Each main joint of a palletizing robot has a reducer on one side of a steel plate and a servo on the other. This part joins and centres them and closes the grease room between.

Heights are from the plate's outer face, positive toward the motor.
- Plate: 18 mm thick, bore 149, machined seat 186 across.
- Reducer: its 143 mm pilot ends at −6 and has an O-ring groove from −12 to −9.3. Twelve M8 threads on a 164 circle lie behind the plate. The turning output, 118 across, reaches +4.
- Motor: its face must stand at +12 for the pinion to mesh. Spigot 130 × 3.5, four 11 mm holes on a 165 circle, midway between reducer screws.
- Grease must be filled from outside.
- Load: a 10 kg motor, 30 N m.
- 180 a year.

Everything that matters here is round and concentric, so the part is turned from a ring of S355 hollow bar, then drilled and tapped.

A 12 mm flange, 184 across, sets the motor's face. From it a 16 mm sleeve enters the plate with 0.2 mm of play and slides over the reducer's pilot. The pilot does the centring, and its O-ring seals inside the sleeve. The 130 mm recess for the motor's spigot has a step at its mouth for a second O-ring.

Twelve M8 screws clamp adapter, plate and reducer together. Their heads sink 8.5 mm, below the motor's face. Four M10 threads between them take the motor.

The 126 mm bore clears the turning output by 4 mm all round. Two radial ports for grease, tapped M6 and opposite each other, run between the screws into that bore.

CAD program (FreeCAD, mm):

```python
"""Motor adapter."""

import math
import FreeCAD as App
import Part
from FreeCAD import Vector

LOOSE_FIT = 0.2
LEAD_IN = 0.5
METRIC = {3: (0.5, 3.4, 5.5, 2.5), 4: (0.7, 4.5, 7, 3), 5: (0.8, 5.5, 8.5, 4), 6: (1, 6.6, 10, 5), 8: (1.25, 9, 13, 6), 10: (1.5, 11, 16, 8), 12: (1.75, 13.5, 18, 10)}
CASE_PILOT = 143
CASE_PCD = 164
CASE_BOLTS = 12
SEAT_BORE = 149
ADAPTER_D, ADAPTER_T, ADAPTER_SLEEVE, ADAPTER_NECK, ADAPTER_BORE, ADAPTER_SINK = 184, 12, 16, 5, 126, 8.5
GREASE_ANGLES, GREASE_Z, GREASE_THREAD, GREASE_DEPTH = (105, 285), 6.5, 8, 32
GROOVE_W = 2.7
GROOVE_DEPTH = 1.5
MOTOR_PCD = 165
MOTOR_SPIGOT = 130
MOTOR_SPIGOT_L = 3.5


def polar(radius, angle):
    return radius * math.cos(math.radians(angle)), radius * math.sin(math.radians(angle))


def circle_of(pcd, count, start=0):
    return [polar(pcd / 2, start + 360 * k / count) for k in range(count)]


CASE_HOLES = circle_of(CASE_PCD, CASE_BOLTS)
MOTOR_HOLES = circle_of(MOTOR_PCD, 4, 45)


def turned(section):
    """A solid of revolution about z from (radius, z) corners."""
    points = [Vector(r, 0, z) for r, z in section]
    face = Part.Face(Part.makePolygon(points + points[:1]))
    return face.revolve(Vector(0, 0, 0), Vector(0, 0, 1), 360)


def radial_hole(rim, angle, z, radius, depth):
    """A drill that goes inward from a rim, starting 1 mm outside it."""
    outward = Vector(*polar(1, angle), 0)
    start = outward * (rim + 1) + Vector(0, 0, z)
    return Part.makeCylinder(radius, depth + 1, start, -outward)


def clear(size):
    return METRIC[size][1]


def adapter_section():
    """Its sleeve goes into the plate and over the reducer's pilot."""
    rim, sleeve, pilot, mouth, recess = ADAPTER_D / 2, (SEAT_BORE - LOOSE_FIT) / 2, CASE_PILOT / 2, MOTOR_SPIGOT / 2 + GROOVE_W, ADAPTER_T - MOTOR_SPIGOT_L - 1
    return [(ADAPTER_BORE / 2, -ADAPTER_NECK), (pilot, -ADAPTER_NECK), (pilot, 2 - ADAPTER_SLEEVE), (pilot + 0.8, -ADAPTER_SLEEVE), (sleeve - LEAD_IN, -ADAPTER_SLEEVE), (sleeve, 1 - ADAPTER_SLEEVE), (sleeve, 0),
            (rim, 0), (rim, ADAPTER_T - 1), (rim - 1, ADAPTER_T), (mouth, ADAPTER_T), (mouth, ADAPTER_T - GROOVE_DEPTH), (MOTOR_SPIGOT / 2 + LEAD_IN, ADAPTER_T - GROOVE_DEPTH),
            (MOTOR_SPIGOT / 2, ADAPTER_T - GROOVE_DEPTH - LEAD_IN), (MOTOR_SPIGOT / 2, recess), (ADAPTER_BORE / 2, recess)]


adapter = turned(adapter_section())

for x, y in CASE_HOLES:
    adapter = adapter.cut(Part.makeCylinder(clear(8) / 2, ADAPTER_T + 2, Vector(x, y, -1)))
    adapter = adapter.cut(Part.makeCylinder(7, ADAPTER_SINK + 1, Vector(x, y, ADAPTER_T - ADAPTER_SINK)))

for x, y in MOTOR_HOLES:
    adapter = adapter.cut(Part.makeCylinder(10 / 2, ADAPTER_T + 2, Vector(x, y, -1)))

for angle in GREASE_ANGLES:
    adapter = adapter.cut(radial_hole(ADAPTER_D / 2, angle, GREASE_Z, 6 / 2, GREASE_THREAD))
    adapter = adapter.cut(radial_hole(ADAPTER_D / 2, angle, GREASE_Z, 5 / 2, GREASE_DEPTH))

result = adapter
Part.show(result)
```
